Eleven of these sit end to end on a driven plastic tube, 40 mm across and 398 mm long, and scrub the floor and walls of a pool over the tube's whole length. The tube's axis runs 32.5 mm above the floor at 200 rpm, with up to 1 N m for the whole roller. The hood round it comes no nearer than 36 mm to the axis, and its end walls are 405 mm apart. The water is chlorinated, the liner must not be scratched, and worn pieces should be replaceable one by one; 44,000 are needed a year.

With 44,000 a year of one small piece, a short moulding cycle matters, so I choose TPE, which moulds like a plastic and is soft on liners.

The segment is a sleeve 36.3 mm long, and eleven of them cover 399 mm. Its bore is 39 mm at mid-length, so it is stretched by up to 2.6% over the tube and holds by its own grip. That needs no glue or screws, and a worn one pulls off once those between it and the tube's end are off. The sleeve's wall is 2.5 mm at mid-length.

Fourteen straight fins reach a radius of 33.5 mm at mid-length, 1 mm more than the axis height, so they bend a little on the floor and wipe it. They thin from 1.4 mm at the root to 1 mm at the tip, which spreads the bending outward, though it stays strongest at the root. Each fin stops half a millimetre short of the sleeve's ends. Neighbouring fins are thus parted by 1 mm slits and follow an uneven floor separately.

The fins bend at every turn, and with sharp root corners they would crack there first, so each root has a radius of 0.5 mm. Straight fins would also drag in the mould, along 35.3 mm of its pull. The mould is therefore parted at mid-length, and the fins have 0.5° of draft toward each end. Their tips are 0.7 mm thick there and reach 33.35 mm, still 0.85 mm more than the axis height. The sleeve has the same draft, outside and in its bore, with the core parted at mid-length too. Its wall is then 2.2 mm at the ends, and its bore 39.3 mm, which the tube still stretches by 1.7%.

The part in build123d (millimetres):

```python
"""Brush segment. One length of fins, centred on its own middle. The fins stop short of the sleeve's ends, which leaves the slits."""

from build123d import *

BRUSH_D = 67
SEGMENT_L = 36.3
FINS = 14
FIN_ROOT = 1.4
FIN_TIP = 1
FIN_SLIT = 1
SLEEVE_D = 44
TUBE_D = 40
ROOT_R = 0.5  # at the fins' roots, where they bend most
DRAFT = 0.00873  # 0.5 degrees as a slope, from mid-length toward each end

half, r, bore = SEGMENT_L / 2, SLEEVE_D / 2, TUBE_D / 2 - 0.5
fin_end, lean = half - FIN_SLIT / 2, DRAFT * half


def fin_section(z):
    """The outline of the fins at height z, on a disc that lies just inside the sleeve's surface."""
    less = DRAFT * abs(z)
    foot, top, root, tip = r - 1 - less, BRUSH_D / 2 - less, FIN_ROOT / 2 - less, FIN_TIP / 2 - less
    fin = [(foot, -root), (top, -tip), (top, tip), (foot, root)]
    with BuildSketch(Plane.XY.offset(z)) as plan:
        Circle(r - 0.02 - less)
        with PolarLocations(0, FINS):
            Polygon(*fin, align=None)
        fillet([v for v in plan.vertices() if v.X ** 2 + v.Y ** 2 < (r + 1) ** 2], ROOT_R)
    return plan.sketch.face().outer_wire()


fins = Solid.make_loft([fin_section(z) for z in (-fin_end, 0, fin_end)], ruled=True)
with BuildPart() as segment:
    with BuildSketch(Plane.XZ):  # the sleeve
        Polygon((0, -half), (r - lean, -half), (r, 0), (r - lean, half), (0, half), align=None)
    revolve(axis=Axis.Z)
    add(fins)
    with BuildSketch(Plane.XZ):  # the bore, stretched over the tube
        Polygon((0, -half), (bore + lean, -half), (bore, 0), (bore + lean, half), (0, half), align=None)
    revolve(axis=Axis.Z, mode=Mode.SUBTRACT)

result = segment.part
```
